A pallet stacker stands on two steel legs that reach under its forks, and each leg needs stiffening from below. Measured from the rear face of the bulkhead that holds it, a leg runs from 262 mm in front to 1,305 behind, is 50.8 deep and at least 100 wide, and has its flat underside 28 above the floor. From 1,095 on, it is slotted for a roller bogie whose pin, at 1,200, pushes up with 6.2 kN when the truck is laden. The bare leg bends 15.6 mm at that pin; we want no more than 12, with at least 15 left free above the floor before it bends. The truck works indoors on dry floors. We need 600 a year.

Only the underside has room, and 13 mm of it, so the stiffener is a flat S355 plate, laser-cut and welded on. At 7.9 thick it leaves 20 to the floor.

Plate and leg act as one section: 88 x 7.9 under 100 x 50.8 raises the second moment from 1.09 to 1.63 million mm⁴. The bend at the pin falls from 15.6 to about 10.5 mm.

The plate is 88 wide, so 6 of the leg's underside shows along each edge and a 5 mm fillet fits inside the leg's width. It runs from 230 in front of the bulkhead face to 1,040 behind it. That takes it past the highest moment and stops it short of the bogie slot. Both ends taper to 30 wide, over 90 in front and 150 behind, so the stiffness changes gradually and no weld crosses the full width of the leg.

The part in CadQuery (millimetres):

```python
"""Leg sole. Welded under a leg along both edges, which makes it half as stiff again and leaves 20 to the floor

The bulkhead's rear face is at y = 700, and y runs toward the bogie; the leg's underside is at z = 0.
"""

import cadquery as cq

T8 = 7.94
LEG_HALF = 50
LEG_SOLE = (LEG_HALF - 6, 470, 1740)  # half width, y, y


def both_sides(half):
    """An outline from its right half."""
    return half + [(-x, y) for x, y in reversed(half)]


half, y0, y1 = LEG_SOLE

result = (
    cq.Workplane("XY", origin=(0, 0, -T8))
    .polyline(both_sides([(15, y0), (half, y0 + 90), (half, y1 - 150), (15, y1)]))
    .close()
    .extrude(T8)
    .edges("|Z").edges("<Y or >Y").fillet(8)
    .edges("|Z").edges("<X or >X").fillet(60)
)
```
